This stand holds a carrier's battery isolator below an opening in the deck, with its top face 143 mm above the hull floor. Take the isolator's axis as datum. Its neck is 32 mm, with two M5 screws 26 mm in front and behind, and its body hangs underneath. A foam collar, 76 mm wide and 118 long, stands on the top face and presses down with up to 200 N. Rain gathers inside it and leaves by a 15.9 mm pipe, 44 mm in front, which stands on the floor and can bear load.

Two M6 floor studs are 83 mm behind, 24 mm to each side. Cables run lengthwise there, in a space 45 mm wide from 25 to 115 mm above the floor. A heavy lead needs tying up 123 mm in front and 14 mm to the right. 200 a year.

With studs only at the back, the natural shape is one folded strip: foot, leg and top. I make it 76 mm wide, to match the collar, from 2.66 mm S235, laser-cut and bent twice.

The cables must pass through the leg, so it has a 48 × 96 mm window with 10 mm corners. That leaves two strips of 14 mm. If the top were a free cantilever, 200 N at 66 mm would bend them with 13 N·m, about 400 MPa, and they would yield. So the top rests on the drain pipe in front as well, around an 11 mm drain hole, and the leg is left mainly with a downward push.

The top ends flush with the collar. From it a 14 mm wide arm runs on to 135 mm in front of the axis, where the heavy lead is tied so that it stays off the contactor's studs below. A 33 mm hole clears the neck.

The model, in CadQuery:

```python
"""Switch stand."""

import math
import cadquery as cq

GA14 = 1.9
GA12 = 2.66
CLEAR = {3: 3.4, 4: 4.5, 5: 5.5, 6: 6.6, 8: 9, 10: 11, 14: 15.5}  # ISO 273 clearance holes
SIDES = (-1, 1)
BELLY_Z = 178
FLOOR_Z = BELLY_Z + GA14
VENT_Y = 225
WELL_W = 58
WELL_L = 100
WELL_WALL = 9
SWITCH_Z = 323
SWITCH_SCREW_Y = 26
SWITCH_STUD_X = 14
STAND_LEG, STAND_FOOT, STAND_ARM = WELL_L / 2 + WELL_WALL + 7, 30, 135
STAND_STUDS = [(x, VENT_Y + STAND_LEG + 17) for x in (-24, 24)]
WINDOW_W, WINDOW_H, WINDOW_R, WINDOW_Z = 48, 96, 10, -72  # the cables' way through the stand's leg
WELL_DRAIN = (0, VENT_Y - 44)
WELL_HOLE = 11


def bend_radius(thickness):
    return math.ceil(thickness)


def around(centre, offsets):
    return [(centre[0] + x, centre[1] + y) for x, y in offsets]


foot = FLOOR_Z + GA12 - SWITCH_Z
inner = bend_radius(GA12)
outer = inner + GA12
back = -WELL_L / 2 - WELL_WALL

stand = (
    cq.Workplane("YZ")
    .moveTo(STAND_LEG + STAND_FOOT, foot)
    .lineTo(STAND_LEG + inner, foot)
    .tangentArcPoint((-inner, inner))
    .lineTo(STAND_LEG, -outer)
    .tangentArcPoint((-outer, outer))
    .lineTo(back, 0)
    .lineTo(back, -GA12)
    .lineTo(STAND_LEG - outer, -GA12)
    .tangentArcPoint((inner, -inner))
    .lineTo(STAND_LEG - GA12, foot + inner)
    .tangentArcPoint((outer, -outer))
    .lineTo(STAND_LEG + STAND_FOOT, foot - GA12)
    .close()
    .extrude(WELL_W / 2 + WELL_WALL, both=True)
)

# holds the main lead off the contactor's studs
arm = (
    cq.Workplane("XY")
    .box(14, STAND_ARM, GA12, centered=(True, True, False))
    .edges("|Z")
    .fillet(4)
    .translate((SWITCH_STUD_X, -STAND_ARM / 2, -GA12))
)

window = (
    cq.Workplane("XY")
    .box(WINDOW_W, GA12, WINDOW_H, centered=(True, False, True))
    .edges("|Y")
    .fillet(WINDOW_R)
    .translate((0, STAND_LEG - GA12, WINDOW_Z))
)

result = (
    stand.union(arm)
    .copyWorkplane(cq.Workplane("XY"))
    .pushPoints([(0, 0)])
    .hole(33, GA12)
    .pushPoints([(0, s * SWITCH_SCREW_Y) for s in SIDES])
    .hole(CLEAR[5], GA12)
    .pushPoints(around((0, -VENT_Y), [WELL_DRAIN]))
    .hole(WELL_HOLE, GA12)
    .copyWorkplane(cq.Workplane("XY", origin=(0, 0, foot)))
    .pushPoints(around((0, -VENT_Y), STAND_STUDS))
    .hole(CLEAR[6], GA12)
    .cut(window)
)
```
